This deck joins a drone's upper structure to the bearings of the shaft that it stands on, and carries the display computer.

Datum: the shaft's axis.
- Below: a 24 mm bearing, 1 mm proud of its 38 mm housing, with three M3 screws at 15.5 mm radius (10°, 130°, 250°). The 15 mm shaft passes through.
- Above: three rubber mounts with M3 threads at 17.5 mm radius (-50°, 70°, 190°).
- Four posts, 6 mm, M3, at x, y = ±46 mm.
- Computer: M2.5 holes at x = -120.5 and -71.5, y = -6.5 and 51.5 mm.
- An upright power bank, 22 mm across, at (-59.5, -49.6), with an 11 x 7 mm plug beneath.
- Load: a leaning landing tips posts against bearing with an estimated 26 N m.
- 5 a year, indoors.

The tipping load runs from the posts to the bearing, so the deck is a wheel 146 mm across. Its 14 mm rim holds the posts, and eight spokes lead to the core, four of them straight from a post. A windowed wing carries the computer. A small ear with a 14 mm hole supports the power bank's rim and lets its plug through.

I use 3 mm 6061-T6, laser-cut. The bearing's recess, 24 mm across and 1 mm deep, is milled in the underside afterwards, so the proud outer ring centres the deck. The opening behind it is 21 mm, which stops the ring and clears the shaft.

The rubber mounts' screws come from below, where the bearing's housing covers them. Their holes are therefore countersunk, so that the housing seats flat.

The spokes' bending in a hard landing is the weak point, and is to be tested.

The part in CadQuery (millimetres):

```python
"""Drive deck."""

from math import cos, radians, sin
import cadquery as cq

THICK_PLATE = 3
M3_CLEAR = 3.4
M25_CLEAR = 2.8
M3_SINK = 6.8  # for ISO 10642
BEARING_D = 24
RECESS = 1  # each outer ring stands proud of its housing, and is its pilot in the plate
HOUSING_LIP = 21
HOUSING_BOLTS, HOUSING_SCREWS = 15.5, 3
MOTOR_TURN = -50
RING_BOLTS = 17.5
DECK_R, DECK_CORE, DECK_RIM, DECK_SPOKE = 73, 27, 14, 13
POST_D = 6
POST_AT = 46
POSTS = [(x * POST_AT, y * POST_AT) for x, y in ((1, 1), (-1, 1), (-1, -1), (1, -1))]
PI_AT = (-124, 55)
PI_HOLES = [(x, y) for x in (3.5, 61.5) for y in (3.5, 52.5)]
PI_BOLTS = [(PI_AT[0] + y, PI_AT[1] - x) for x, y in PI_HOLES]
BANK_D = 22
BANK_TURN = 195
BANK_AT = (-POST_AT + (BANK_D + POST_D) / 2 * cos(radians(BANK_TURN)), -POST_AT + (BANK_D + POST_D) / 2 * sin(radians(BANK_TURN)))
LEAD_HOLE = 14
FLIP = cq.Plane(origin=(0, 0, 0), xDir=(1, 0, 0), normal=(0, 0, -1))


def polar(r, turn):
    return r * cos(radians(turn)), r * sin(radians(turn))


def ring(r, count, start=0):
    """Points evenly spaced on a circle."""
    return [polar(r, start + 360 * k / count) for k in range(count)]


DECK_BOLTS = ring(HOUSING_BOLTS, HOUSING_SCREWS, MOTOR_TURN + 60)
RING_HOLES = ring(RING_BOLTS, 3, MOTOR_TURN)


def rounded_plate(width, height, radius, at):
    """A plate with rounded corners, centred on a point."""
    return (
        cq.Workplane("XY")
        .box(width, height, THICK_PLATE, centered=(True, True, False))
        .edges("|Z")
        .fillet(radius)
        .translate((at[0], at[1], 0))
    )


def sector_windows(inner, outer, spoke, count):
    """The windows between a core, a rim and spokes."""
    windows = cq.Workplane("XY").circle(outer).circle(inner).extrude(THICK_PLATE)
    arm = cq.Workplane("XY").box(outer + spoke, spoke, 4 * THICK_PLATE).translate((outer / 2, 0, 0))
    for k in range(count):
        windows = windows.cut(arm.rotate((0, 0, 0), (0, 0, 1), 360 * k / count))
    return windows.edges("|Z").fillet(3)


(x0, y1), (x1, y0) = PI_BOLTS[0], PI_BOLTS[-1]
wing, ear = ((x0 + x1) / 2, (y0 + y1) / 2), BANK_D / 2 + 2
deck = (
    cq.Workplane("XY")
    .circle(DECK_R)
    .extrude(THICK_PLATE)
    .union(rounded_plate(x1 - x0 + 24, y1 - y0 + 12, 6, (wing[0] + 6, wing[1])))
    .union(cq.Workplane("XY").pushPoints([BANK_AT]).circle(ear).extrude(THICK_PLATE))
    .cut(rounded_plate(x1 - x0 - 12, y1 - y0 - 12, 6, wing))
    .cut(sector_windows(DECK_CORE, DECK_R - DECK_RIM, DECK_SPOKE, 8))
    .pushPoints([BANK_AT])
    .circle(LEAD_HOLE / 2)
    .cutBlind(THICK_PLATE)
    .pushPoints([(0, 0)])
    .circle(HOUSING_LIP / 2)
    .cutBlind(THICK_PLATE)
    .pushPoints(POSTS + DECK_BOLTS)
    .circle(M3_CLEAR / 2)
    .cutBlind(THICK_PLATE)
    .pushPoints(PI_BOLTS)
    .circle(M25_CLEAR / 2)
    .cutBlind(THICK_PLATE)
)
deck = (
    deck.copyWorkplane(cq.Workplane(FLIP))
    .pushPoints([(x, -y) for x, y in RING_HOLES])
    .cskHole(M3_CLEAR, M3_SINK, 90)
    .pushPoints([(0, 0)])
    .hole(BEARING_D, RECESS)
)

result = deck
```
